- Lies between a control horn and the soft foam flap that it turns.
- Datum: the flap's hinge line, on its top surface.
- The flap is foam, 37.5 mm deep and about 5.3 mm thick at the horn.
- Horn foot: 13 x 13 mm, centred 13.5 mm behind the line. Its peg, 6 mm fore and aft and 2 mm thick, goes down through the flap 14 mm behind the line.
- A hinge film lies over the plate as far as 10 mm behind the line, so the plate must be flush with the foam.
- A slit from below leaves only 2.8 mm of foam, 7 mm behind the line.
- The pushrod pulls or pushes with 19 N, 11.4 mm above the surface.
- 12,000 a year.

The rod tips the horn with 19 × 11.4 = 217 N mm. Under the horn's 13 mm foot alone the foam would see up to 0.6 MPa. A stiff plate 99 mm along the hinge and 22 mm deep would bring that down to 0.03 MPa if it spread the load fully. But at 0.5 mm thick it bends: with 8,000 MPa for the laminate and about 4 MPa for the foam, it carries the load only some 5 mm past the foot. That leaves about 23 x 22 mm at work and 217 / (23 × 22² / 6) = 0.12 MPa, a fifth of what the foot alone would give; the plate's ends add little to this.

There is little foam to sink it into, so it is only 0.5 mm thick. Phenolic laminate is stiff enough at that thickness to cut the foam's load to a fifth, but not to put the plate's whole length to work. The laser cuts it flat without a tool.

The peg's slot is 6.6 x 2.3 mm, centred 13.5 mm from the front edge, so that edge ends 0.5 mm behind the hinge line, level with the foam's own. The corners have a 1.5 mm radius.

CAD program (OpenSCAD, mm):

```openscad
// Horn plate. x points forward and y along the hinge; the origin is the middle of the underside, 11.5 mm behind the hinge line and 0.5 mm below the flap's surface.

$fn = 96;

HINGE_GAP = 1;
HORN_T = 2;
HORN_V = -13.5;
HORN_PEG = 6;
HORN_PLATE = [99, 22];
HORN_PLATE_T = 0.5;

PEG_V = HORN_V - 0.5;

eps = 0.01;

module rounded_rectangle(size, radius) {
    offset(r = radius)
        square([size[0] - 2 * radius, size[1] - 2 * radius], center = true);
}

difference() {
    linear_extrude(height = HORN_PLATE_T)
        rounded_rectangle([HORN_PLATE[1], HORN_PLATE[0]], 1.5);

    translate([PEG_V + (HORN_PLATE[1] + HINGE_GAP) / 2, 0, HORN_PLATE_T / 2])
        cube([HORN_PEG + 0.6, HORN_T + 0.3, HORN_PLATE_T + 2 * eps], center = true);
}
```
